Sheets up to 1220 mm wide are sucked down onto this layer, the working face of a router table's front section. It is 20 mm thick and lies on a PVC layer 1346 x 914 mm that brings suction to four points, x = ±316 and y = ±209 from the centre of the zones. The user opens or shuts each point with a rubber plug 30 mm across and 16.5 mm high, and seals round the work with foam cord made for 6 mm slots.

Nine fixing screws with 22 mm recesses lie below, at x = -630, 0 and 630 and y = -397, 18 and 397, and must stay reachable. The cutter may touch the face, which is skimmed now and then. The front edge is at y = -500. Production is 200 a year.

A cutter will touch this face, so it is PVC, which machines cleanly and cements to the layer below. It is routed from sheet.

Two fields of grooves, one per zone, are 6 mm wide and 6 mm deep in both directions, so the cord lies level where grooves cross. In each field, seventeen run lengthwise at 37 mm and 22 across at 38 mm. Together the fields are 1230 mm wide, just over the sheet, and stop 4 mm short of the outer screw holes.

Each port sits on a crossing of grooves, so air reaches it directly. Its 30 mm bore ends on a ledge 2 mm above the underside, around a 24 mm throat. Suction pulls the plug onto that ledge, and its grip stays 1.5 mm under the face. A dish 45 mm across leaves room for fingers. So the face can lose 1.5 mm to skimming in all; beyond that the grips stand proud, where they lift the work and meet the cutter. A ledge 3 mm above the underside would leave only 0.5 mm to skim. At 2 mm thick it still holds the plug, which even a full vacuum pulls down with only about 70 N.

The 22 mm holes over the screws go right through, so the section can be unscrewed from above.

The part in build123d (millimetres):

```python
"""Front top plate."""

from build123d import *

CROSS_PITCH = 415
CROSS_Y = [105 + k * CROSS_PITCH for k in range(8)]
TABLE_W = 1346
TABLE_FRONT = 20
TOP_T = 20
ZONE_Y = CROSS_Y[1:6:2]
GROOVE, GROOVE_DEPTH, GROOVE_PITCH, GROOVE_COUNT, ZONE_X = 6, 6, (37, 38), (17, 22), 316  # pairs: lengthwise, across
FIELD = [(count - 1) * pitch for count, pitch in zip(GROOVE_COUNT, GROOVE_PITCH)]
PORT_D, PORT_DISH, PORT_Y = 30, 45, 5.5 * GROOVE_PITCH[1]  # the dish leaves room for two fingers beside the plug's grip
THROAT_D, PORT_SEAT = 24, 2  # the vacuum draws each plug onto this shoulder, which leaves 1.5 over its grip for skimming
TABLE_SCREW_X = (-630, 0, 630)
TABLE_SCREW_IN = 18
RECESS_D = 22
TABLE_GAP = 2
EAST, WEST, BACK, FRONT, UP, DOWN = (Vector(v) for v in ((1, 0, 0), (-1, 0, 0), (0, 1, 0), (0, -1, 0), (0, 0, 1), (0, 0, -1)))
SIDES = (1, -1)


def brick(x, y, z, mode=Mode.ADD):
    """A block between the limits x, y and z."""
    with Locations(tuple(sum(span) / 2 for span in (x, y, z))):
        Box(*(abs(span[1] - span[0]) for span in (x, y, z)), mode=mode)


def rod(points, way, d, length, mode=Mode.ADD):
    """Cylinders that start at the points and run along way."""
    with Locations(*[Plane(p, z_dir=way).location for p in points]):
        Cylinder(d / 2, length, align=(Align.CENTER, Align.CENTER, Align.MIN), mode=mode)


def drill(points, way, d, depth):
    rod(points, way, d, depth, Mode.SUBTRACT)


def level(spots, z):
    return [(u, v, z) for u, v in spots]


ZONE_SPAN = (TABLE_GAP / 2 - CROSS_PITCH, CROSS_PITCH - TABLE_GAP / 2)
FRONT_SPAN = (TABLE_FRONT - ZONE_Y[0], ZONE_SPAN[1])
TAIL_SCREWS = [(x, y) for x in TABLE_SCREW_X for y in (TABLE_SCREW_IN, CROSS_PITCH - TABLE_SCREW_IN)]
ZONE_SCREWS = TAIL_SCREWS + [(x, TABLE_SCREW_IN - CROSS_PITCH) for x in TABLE_SCREW_X]
PORTS = [(side * ZONE_X, end * PORT_Y) for side in SIDES for end in SIDES]
span = FRONT_SPAN
screws = ZONE_SCREWS
zones = True

with BuildPart() as plate:
    brick((-TABLE_W / 2, TABLE_W / 2), span, (0, TOP_T))
    drill(level(screws, TOP_T), DOWN, RECESS_D, TOP_T)
    if zones:
        with Locations(*level(PORTS, TOP_T)):
            CounterBoreHole(THROAT_D / 2, PORT_D / 2, TOP_T - PORT_SEAT)
        drill(level(PORTS, TOP_T), DOWN, PORT_DISH, GROOVE_DEPTH)
        with BuildSketch(Plane.XY.offset(TOP_T)):
            with Locations((ZONE_X, 0), (-ZONE_X, 0)), GridLocations(GROOVE_PITCH[0], 0, GROOVE_COUNT[0], 1):
                SlotCenterToCenter(FIELD[1], GROOVE, rotation=90)
        extrude(amount=-GROOVE_DEPTH, mode=Mode.SUBTRACT)
        with Locations((ZONE_X, 0, TOP_T), (-ZONE_X, 0, TOP_T)), GridLocations(0, GROOVE_PITCH[1], 1, GROOVE_COUNT[1]):
            Box(FIELD[0], GROOVE, 2 * GROOVE_DEPTH, mode=Mode.SUBTRACT)

result = plate.part
```
